A small laboratory cell needs a cover against dust and splashes that gloved fingers push on at any quarter turn and pull off with 2 to 10 N. It need not hold pressure, and capping should not pump air into the sample. The cell's top is 12.5 mm square outside, with R0.4 corners and a 0.3 mm chamfer at the rim; its walls run straight down for 20 mm. The mouth is 11 mm square at the rim and narrows to 10 mm at 0.5 mm down. Racked cells stand at 18 mm pitch, and there is 15 mm of room above the rim. Expect a thumb's push of 70 N and a sideways push of 10 N from the fingers. The cover is sterilised by gamma rays, used once at 0 to 40 °C, and made 1,000,000 times a year.

A light, repeatable grip is the hard part, so the skirt does not fit the cell all round. It stands 0.95 mm clear at its edge, and one rib on each wall presses 0.13 mm into the cell's side, bowing the 0.7 mm skirt. The estimate is 4.2 N a rib, or about 5 N of pull at a friction of 0.3; relaxation in storage must be tested. Air leaves between the ribs.

Each rib starts flush with the skirt, centres the cap over 1.2 mm, then spreads the skirt on a gentler slope up to its crest. At the stiff roof it has 0.1 mm of play, so it does not wedge there.

The half-round tab has a 7.6 mm radius and bridges the mouth, which carries the thumb's push to the walls. Rocked with 10 N at its crown, its 1.2 mm root sees about 21 MPa.

Medical polypropylene, injection moulded with a straight pull, lets the skirt spring off the core over the crests. The grade must be one stabilised for gamma rays, as ordinary polypropylene turns brittle in the months after them.

CAD program (build123d, mm):

```python
"""Cap. A square skirt standing on z = 0, with its roof, tab and ribs."""

from build123d import *

DRAFT = 0.5
WIDTH = 12.5  # outside of the cell's body, which the ribs grip
CAP_WIDTH = 15.8
CAP_HEIGHT = 6.4
CAP_R = 0.2
CAP_INSIDE_R = 0.3
SKIRT = 0.7  # the spring behind each rib
ROOF = 1  # stops on the body's rim against dust and splashes, and holds no pressure
CAP_DEPTH = CAP_HEIGHT - ROOF
TAB_R = 7.6
TAB_THICKNESS = 1.2
TAB_ROOT_R = 0.3
RIB_WIDTH = 1.2
RIB_GRIP = 0.13  # interference of each rib's crest on the body's wall
RIB_RELIEF = 0.1  # play of a rib at the roof
RIB_ENTRY = 1  # play of a rib at the skirt's edge, where it has run out into the wall
RIB_LEAD = 1.2  # length of a rib's sloped end, which centres the cap
RIB_CREST = 1.8  # height of the crest, up to which a gentler slope spreads the skirt
ROOF_RIB_LENGTH = 9.6  # its ends lie inside the mouth
ROOF_RIB_HEIGHT = 0.4
ON_MIN_X = (Align.MIN, Align.CENTER)


def cap_tab():
    """The half-round finger tab on z = 0, blended into the roof on both sides."""
    with BuildPart() as tab:
        with BuildSketch(Plane.YZ) as section:
            Trapezoid(TAB_THICKNESS, CAP_WIDTH / 2, 90 - DRAFT, align=(Align.CENTER, Align.MIN))
            Rectangle(CAP_WIDTH, ROOF, align=(Align.CENTER, Align.MAX))
            fillet(section.vertices().sort_by_distance((0, 0, 0))[:2], TAB_ROOT_R)
        extrude(amount=CAP_WIDTH / 2, both=True)
        with BuildSketch(Plane.XZ):
            Circle(TAB_R)
        extrude(amount=TAB_THICKNESS, both=True, mode=Mode.INTERSECT)
        split(bisect_by=Plane.XY)
    return tab.part


def cap_rib():
    """A round-nosed rib on the +x wall: a lead-in, a crest where the skirt can spring, and play at the stiff roof."""
    back = CAP_WIDTH / 2 - CAP_R
    with BuildPart() as rib:
        for z, play in ((0, RIB_ENTRY), (RIB_LEAD, 0), (RIB_CREST, -RIB_GRIP), (CAP_DEPTH, RIB_RELIEF)):
            with BuildSketch(Plane.XY.offset(z)):
                with Locations((WIDTH / 2 + play, 0)):
                    SlotOverall(2 * RIB_WIDTH, RIB_WIDTH, align=ON_MIN_X)
        loft(ruled=True)
        split(bisect_by=Plane.YZ.offset(back), keep=Keep.BOTTOM)
    return rib.part


opening = CAP_WIDTH - 2 * SKIRT
rib, tab = cap_rib(), cap_tab()
with BuildPart() as cap:
    # Skirt and roof
    with BuildSketch():
        Rectangle(CAP_WIDTH, CAP_WIDTH)
    extrude(amount=CAP_HEIGHT, taper=DRAFT)
    fillet(cap.edges() - cap.edges().group_by(Axis.Z)[0], CAP_R)
    with BuildSketch():
        Rectangle(opening, opening)
    extrude(amount=CAP_DEPTH, taper=DRAFT, mode=Mode.SUBTRACT)
    fillet(cap.edges(Select.LAST).filter_by(lambda edge: edge.center().Z > RIB_LEAD), CAP_INSIDE_R)
    # A rib in the middle of each wall
    with PolarLocations(0, 4):
        add(rib)
    # Rib under the roof, across the tab
    with BuildSketch(-Plane.XY.offset(CAP_DEPTH)):
        SlotOverall(ROOF_RIB_LENGTH, RIB_WIDTH, rotation=90)
    extrude(amount=ROOF_RIB_HEIGHT, taper=DRAFT)
    with Locations((0, 0, CAP_HEIGHT)):
        add(tab)

result = cap.part
```
